The hollow base of a table robot is closed at the back by a panel that carries its connections. Positions are (across, up) in mm from the base's centre line and the floor, seen from behind.

- It lies in a recess of 119 x 131, with corners of 7.5 radius, centred at (0, 82), over a window of about 94 x 110. M4 threads: across ±53, up 27, 82 and 137.
- Cable glands: M20 at (-32, 88), M16 at (-32, 56).
- Air unions: M14 at (-5, 100) and (-5, 56), M12 at (-5, 78).
- Ethernet socket M16 at (-28, 121); 15-pole D-sub, screws 25 apart, at (22, 126).
- A battery holder of 18 x 58 passes through at (27, 72); its door's M3 screws are at (27, 35) and (27, 109).
- M4 posts for an inner socket plate at (-41.5, 70) and (-41.5, 106).
- Earth points, M4, at (-38, 35) and (-16, 35); the panel must conduct.
- Hand forces from plugging; indoors.
- 1,000 a year.

Everything here is a hole in a flat plate, so I laser-cut it from 1.9 mm DC01 steel and plate it with zinc, which leaves the surface conductive for the earth. The outline is 118 x 130 mm, 0.5 mm clear of the recess all round.

Threaded bodies get holes 0.4 mm over their thread: 20.4 and 16.4 mm for the glands, 14.4 and 12.4 for the air unions. The D-sub's cut-out runs out into its two screw holes, so one closed cut makes all three.

The battery passes a 20 x 61 mm hatch, 1 mm clear at each side and 1.5 at each end. M4 would find fewer than three turns of thread in 1.9 mm and M3 fewer than four, so the earth screw gets a 5.4 mm hole for a clinch nut and the door's M3 screws get 4.2 mm holes for theirs. The second earth point has a 4 mm hole for a pressed stud.

The part in build123d (millimetres):

```python
"""Rear panel."""

import math
from build123d import *

SHEET = 1.9  # 14 gauge
CLEARANCE = {3: 3.4, 4: 4.5, 5: 5.5, 6: 6.6, 8: 9}  # ISO 273
CLINCH_NUT = {3: (4.2, 6.3, 1.5), 4: (5.4, 7.9, 2)}  # shank, body, height
PANEL_Z = 82
PANEL_W, PANEL_H, PANEL_CORNER = 118, 130, 7
PANEL_SCREWS = [(u, PANEL_Z + v) for u in (-53, 53) for v in (-55, 0, 55)]
GLAND_U = -32
POWER_GLAND = dict(v=88, thread=20, flats=24, length=42, cable=13)
SIGNAL_GLAND = dict(v=56, thread=16, flats=20, length=38, cable=10)
REAR_AIR = [(-5, 100), (-5, 78), (-5, 56)]
REAR_ETHERNET, REAR_DSUB = (-28, 121), (22, 126)
EARTH_SCREW, EARTH_STUD = (-38, 35), (-16, 35)
DOOR_AT = (27, 72)
DOOR_SCREW_PITCH = 74
HATCH_W, HATCH_H = 20, 61
BASE_SOCKET_AT, BASE_SOCKET_POSTS = (-26, 88), [(-15.5, side * 18) for side in (1, -1)]
AIR_TUBES = (6, 4, 6)
ETHERNET_THREAD = 16
DSUB_CUTOUT = (20.5, 11.4)
DSUB_PITCH = 25
DSUB_HOLE = 3.2


def grid(dx, dy, x=0):
    return [(x + a * dx / 2, b * dy / 2) for a, b in ((-1, -1), (1, -1), (1, 1), (-1, 1))]


def both_sides(half):
    """A symmetric plan from the corners of one side."""
    return [(x, -y, r) for x, y, r in half] + [(x, y, r) for x, y, r in half[::-1] if y]


def corner_arcs(corners):
    """Start, middle and end of the arc at each corner."""
    arcs = []
    for before, (x, y, r), after in zip(corners[-1:] + corners[:-1], corners, corners[1:] + corners[:1]):
        p, u, v = Vector(x, y), Vector(before[0] - x, before[1] - y).normalized(), Vector(after[0] - x, after[1] - y).normalized()
        half = math.radians(u.get_angle(v)) / 2
        arcs.append((p + u * (r / math.tan(half)), p + (u + v).normalized() * (r / math.sin(half) - r), p + v * (r / math.tan(half))))
    return arcs


def outline(corners):
    """A face from corners (x, y, radius)."""
    arcs, edges = corner_arcs(corners), []
    for (start, middle, end), (following, _, _) in zip(arcs, arcs[1:] + arcs[:1]):
        if (start - end).length > 1e-6:
            edges.append(Edge.make_three_point_arc(start, middle, end))
        if (end - following).length > 1e-6:
            edges.append(Edge.make_line(end, following))
    return Face(Wire(edges))


def rounded_box(w, h, r, x=0, y=0):
    return [(x + u, y + v, r) for u, v in grid(w, h)]


PANEL_PLAN = rounded_box(PANEL_W, PANEL_H, PANEL_CORNER, 0, PANEL_Z)
DOOR_SCREWS = [(0, side * DOOR_SCREW_PITCH / 2) for side in (1, -1)]


def sheet_plate(plan, thickness, holes=(), cutouts=()):
    """A flat plate from its plan, round holes (points, diameter) and plans of cut-outs."""
    with BuildPart() as plate:
        with BuildSketch():
            add(outline(plan))
            for points, d in holes:
                with Locations(*points):
                    Circle(d / 2, mode=Mode.SUBTRACT)
            for cutout in cutouts:
                add(outline(cutout), mode=Mode.SUBTRACT)
        extrude(amount=thickness)
    return plate.part


def air_thread(tube):
    return tube + 8


def panel_hole(thread):
    return thread + 0.4


def dsub_cutout(u, v):
    """It lets the plug's shell in, and runs out into the holes of the jack screws."""
    (w, h), ear = (size / 2 for size in DSUB_CUTOUT), DSUB_HOLE / 2
    end = DSUB_PITCH / 2 + ear
    return [(u + x, v + y, r) for x, y, r in both_sides([(-end, ear, ear), (-w, ear, 0.5), (-w, h, 2), (w, h, 2), (w, ear, 0.5), (end, ear, ear)])]


(du, dv), (su, sv) = DOOR_AT, BASE_SOCKET_AT
holes = [(PANEL_SCREWS + [(su + u, sv + v) for u, v in BASE_SOCKET_POSTS], CLEARANCE[4]), ([REAR_ETHERNET], panel_hole(ETHERNET_THREAD)), ([EARTH_SCREW], CLINCH_NUT[4][0]), ([EARTH_STUD], 4),
         ([(du + u, dv + v) for u, v in DOOR_SCREWS], CLINCH_NUT[3][0]),
         *(([(GLAND_U, gland["v"])], panel_hole(gland["thread"])) for gland in (POWER_GLAND, SIGNAL_GLAND)),
         *(([place], panel_hole(air_thread(tube))) for place, tube in zip(REAR_AIR, AIR_TUBES))]

result = sheet_plate(PANEL_PLAN, SHEET, holes, [rounded_box(HATCH_W, HATCH_H, 2, du, dv), dsub_cutout(*REAR_DSUB)])
```
